This is the rear shell of a toy puppy's hanging right ear, which flaps through 40° and holds a lamp. From the hinge axis at the head's seam (x outward, y up, z back, in mm), the head offers a 5.2 hole from z 8.0 to 11.7, an 8.2 hub space before it and an opening 4.6 deep on this side; inside, a bar lying from z -0.6 to -3.6 pushes down with up to 2 N at x -11.4, y -2.2, and must lift the ear. The front shell meets it at z 0 with a 4.6 spigot, 1 mm long and cored for a 2.3 x 8 tapping screw with a 4.4 head, at 14.4, 1.3 and a 2 mm peg at 29.4, -31.2; a 3 mm lamp sits at 24.2, -12.5, its two 0.9 mm wires leave through the hinge, and a child may pull with 67 N about 50 mm from the hinge. The yearly number is 100,000.

Pull strength and wire room compete for the same arm, because the ear enters the head through a slot. I mould the shell in ABS, 1.4 mm thick, with the arm as part of it: 4.3 mm deep in this half, and carried on inside the ear with a 2.2 mm wall to a screw. A channel 2.6 mm wide and 2.2 deep is this half's share of the hollow for the lamp's wires. By my estimate the arm sees about 42 MPa at 67 N, which is all ABS can give, so first samples must be pulled.

An 8 mm hub ends in a 5 mm pivot for the head's hole. On the inner side a short lever holds a 3 mm pin, 12 mm from the hinge, that reaches forward under the bar. Pushed down there, the ear goes up.

The screw's head sinks into a well at the back, out of sight from the front. A socket near the tip takes the peg and lines up the seam for bonding.

The model, in CadQuery:

```python
"""Right ear back."""

import math
import cadquery as cq

LIMB_WALL = 1.4
RIB = 1.0
SKIN_DRAFT = 0.03
DRAFT = 1
GAP = 0.1  # at seams
EAR = ((13.6, 2.3, 0, 9.5, 4.7, 14.5, -47, 2.2, 1),  # root
       (23.4, -11.4, 0, 21, 6, 15, -71, 2.3, 1.5),
       (30.2, -30.2, 0, 14.3, 6.8, 14.5, -54, 2.4, 1.5),
       (37.9, -37.2, 0, 9, 4.5, 14.5, -22, 2.4, 1.5))  # tip
EAR_SPINE = ((11.4, 3.8), (24.4, -4.2), (22.4, -35.2), (40.4, -38.2))
SCREW_HOLE = 2.5
BOSS = 4.6
WELL = 4.8
SEAT, SPIGOT = 2.5, 1.0  # the floor of a well, and how far the boss enters it
PEG, PEG_BOSS = 2, 4
EAR_ROOT, EAR_ARM_END = 4.3, ((9.8, 1.7), 4.7)  # half the arm's width; centre and radius of its end inside the ear
EAR_HUB, EAR_HUB_L, EAR_PIVOT, EAR_PIVOT_L = 8, 7.8, 5, 11.3
EAR_CORE, EAR_ARM_WALL = (2.6, 2.2), 2.2  # the hollow of the arm, its wall inside the ear
EAR_SCREW, EAR_PEG = (14.4, 1.3), (29.4, -31.2)
LAMP, LAMP_D = cq.Location((24.2, -12.5, 0), (0, 0, 1), -71), 3  # its flange in the seam of the ear, x toward the tip
EAR_LEVER, EAR_LEVER_ANGLE, EAR_PIN_D = 12, 198, 3
LIFTER_Z = 0.6
LIFTER_T = 3


def polar(at, length, angle):
    return (at[0] + length * math.cos(math.radians(angle)), at[1] + length * math.sin(math.radians(angle)))


def bearing(a, b):
    return math.degrees(math.atan2(b[1] - a[1], b[0] - a[0]))


EAR_PIN = polar((0, 0), EAR_LEVER, EAR_LEVER_ANGLE)


def level(px, py, pz):
    """A measure that is negative inside the blended lobes. Each lobe runs back to the parting, so that a half leaves its mould."""
    total = None
    for x, y, z, a, b, c, turn, n, k in EAR:
        cos, sin = math.cos(math.radians(turn)), math.sin(math.radians(turn))
        across = math.hypot(((px - x) * cos + (py - y) * sin) / a, ((py - y) * cos - (px - x) * sin) / b)
        along = max((pz - z) / c, 0)
        own = ((across ** n + along ** n) ** (1 / n) - 1) * min(a, b)
        if total is None:
            total = own
        else:
            lead = (total - own) / k
            total -= k * (max(lead, 0) + math.log1p(math.exp(-abs(lead))))
    return total + SKIN_DRAFT * pz


def meet(start, way, far):
    """Where a ray leaves the skin: the point."""
    for _ in range(60):
        spot = [s + far * w for s, w in zip(start, way)]
        miss = level(*spot)
        if abs(miss) < 0.002:
            break
        rise = (level(*[s + 0.01 * w for s, w in zip(spot, way)]) - miss) * 100
        far -= max(-1, min(1, miss / max(rise, 0.1)))
    return spot, far


def normal_at(spot):
    rise = [level(*[c + 0.2 * (k == m) for m, c in enumerate(spot)]) - level(*[c - 0.2 * (k == m) for m, c in enumerate(spot)]) for k in range(3)]
    return [r / math.hypot(*rise) for r in rise]


def sections(spine, lift, count):
    """Cross-sections of a half skin, fanned out from a spine in the parting plane; they run on past the parting."""
    curve, rows = cq.Edge.makeBezier([cq.Vector(*p) for p in spine]), []
    slender = curve.Length() / (curve.Length() + 30)
    for i in range(count[0]):
        u = 2 * i / (count[0] - 1) - 1
        along = (1 + math.sin(u * math.pi / 2)) / 2
        foot, ahead = curve.positionAt(along), curve.tangentAt(along)
        fan, row, far = u * (1 - slender + slender * u ** 4), [], 3
        for j in range(count[1]):
            v = 2 * j / (count[1] - 1) - 1
            flat = (ahead * (fan * math.sqrt(1 - 0.3 * v * v)) + cq.Vector(-ahead.y, ahead.x) * (v * math.sqrt(1 - 0.3 * fan * fan))) * 1.75
            lean = flat.Length or 1e-9
            way = (flat.x * math.sin(lean) / lean, flat.y * math.sin(lean) / lean, math.cos(lean))
            spot, far = meet((foot.x, foot.y, lift * math.cos(lean)), way, far)
            row.append(spot)
        rows.append(row)
    for _ in range(3):  # spread the points evenly, and put them back on the skin
        for _ in range(6):
            rows = list(zip(*[[row[0], *[[(a + b + c) / 3 for a, b, c in zip(*three)] for three in zip(row, row[1:], row[2:])], row[-1]] for row in rows]))
        rows = [[meet(spot, normal_at(spot), 0)[0] for spot in row] for row in rows]
    return [[(cq.Vector(*spot), cq.Vector(*normal_at(spot))) for spot in row] for row in rows]


EAR_ROWS = sections(EAR_SPINE, 7, (71, 41))


def ear_skin(wall=0.0):
    """One half of a sculpted body, above the plane z = 0. With a wall it is the room inside, which reaches a little past that plane."""
    points = [[spot - normal * wall for spot, normal in row] for row in EAR_ROWS]
    surface = cq.Face.makeSplineApprox(points, tol=0.2 if wall > 0 else 0.05, minDeg=3, maxDeg=3)
    block = cq.Solid.makeBox(400, 400, 100, cq.Vector(-200, -200, -0.3 if wall > 0 else 0))
    spot, normal = EAR_ROWS[len(EAR_ROWS) // 2][len(EAR_ROWS[0]) // 2]
    inside = spot - normal * (wall + 1)
    return cq.Workplane(obj=next(s for s in block.split(surface).Solids() if s.isInside(inside)))


def pin(at, d, z0, z1):
    return cq.Workplane("XY", origin=(*at, z0)).circle(d / 2).extrude(z1 - z0)


def post(at, d, z0, z1, draft=DRAFT):
    """A round boss or core, d across at z0 and growing toward z1."""
    return cq.Solid.makeCone(d / 2, d / 2 + (z1 - z0) * math.tan(math.radians(draft)), z1 - z0, cq.Vector(*at, z0))


def rib(a, b, z0, z1, thick=RIB, draft=DRAFT):
    length, grow = math.dist(a, b), 2 * (z1 - z0) * math.tan(math.radians(draft))
    plane = cq.Plane(((a[0] + b[0]) / 2, (a[1] + b[1]) / 2, z0), (b[0] - a[0], b[1] - a[1], 0), (0, 0, 1))
    return (
        cq.Workplane(plane)
        .rect(length, thick)
        .workplane(offset=z1 - z0)
        .rect(length + grow, thick + grow)
        .loft(ruled=True)
    )


def peg(at, d, z0, z1):
    """A pin from z0 with a chamfered end at z1."""
    return pin(at, d, z0, z1).faces(">Z" if z1 > z0 else "<Z").chamfer(0.3)


def band(rounds, z0, grow=0):
    """The outline, at z0, round circles (centre, radius) that follow each other anticlockwise."""
    normals = [bearing(a, b) - math.degrees(math.acos((r - s) / math.dist(a, b))) for (a, r), (b, s) in zip(rounds, rounds[1:] + rounds[:1])]
    last, s = rounds[-1]
    outline = cq.Workplane("XY", origin=(0, 0, z0)).moveTo(*polar(last, s + grow, normals[-1]))
    for k, (at, r) in enumerate(rounds):
        way, turn = normals[k - 1], (normals[k] - normals[k - 1]) % 360
        outline = (
            outline.lineTo(*polar(at, r + grow, way))
            .threePointArc(polar(at, r + grow, way + turn / 2), polar(at, r + grow, way + turn))
        )
    return outline.close()


(end, round_), (wide, deep) = EAR_ARM_END, EAR_CORE
arm = [((0, 0), EAR_HUB / 2 - GAP), (end, round_)]
arm_wall = band(arm, -1, GAP).extrude(21, taper=-DRAFT).cut(band(arm, -1, -EAR_ARM_WALL).extrude(21, taper=DRAFT))

room = (
    ear_skin(LIMB_WALL)
    .cut(arm_wall)
    .cut(post(EAR_PEG, PEG_BOSS, 0, 20))
    .cut(rib(polar(EAR_PEG, -12, 35), polar(EAR_PEG, 12, 35), 1, 20))
    .cut(rib((1.55, -7), (1.55, 7), 0, 20).val().moved(LAMP))
    .cut(post(EAR_SCREW, 10.5, 0, 20))
)

half = (
    ear_skin()
    .union(band(arm, 0).extrude(EAR_ROOT, taper=DRAFT))
    .cut(room)
    .union(post((0, 0), EAR_HUB, 0, EAR_HUB_L, -DRAFT))
    .union(peg((0, 0), EAR_PIVOT, EAR_HUB_L, EAR_PIVOT_L))
)

lever = band([((0, 0), EAR_PIN_D), (EAR_PIN, EAR_PIN_D / 2 + 0.7)], 0).extrude(EAR_PIN_D, taper=DRAFT)
half = half.union(lever).union(peg(EAR_PIN, EAR_PIN_D, 0, -LIFTER_Z - LIFTER_T))

# the room for a screw's head, its hole, and the socket for the boss that it goes into
half = (
    half.cut(post(EAR_SCREW, WELL, SEAT, 40))
    .cut(pin(EAR_SCREW, SCREW_HOLE, 0, SEAT + 1))
    .cut(pin(EAR_SCREW, BOSS + 0.15, -1, SPIGOT))
    .cut(post(EAR_PEG, PEG + 0.15, 0, 11.5, -DRAFT))
)

half = (
    half.cut(band([((0, 0), wide / 2), (end, wide / 2)], 0).extrude(deep, taper=DRAFT))
    .cut(post((0, 0), wide - GAP, 0, EAR_HUB_L, -DRAFT))
    .cut(cq.Workplane("YZ").circle((LAMP_D + GAP) / 2).extrude(3).val().moved(LAMP))
)

result = half
```
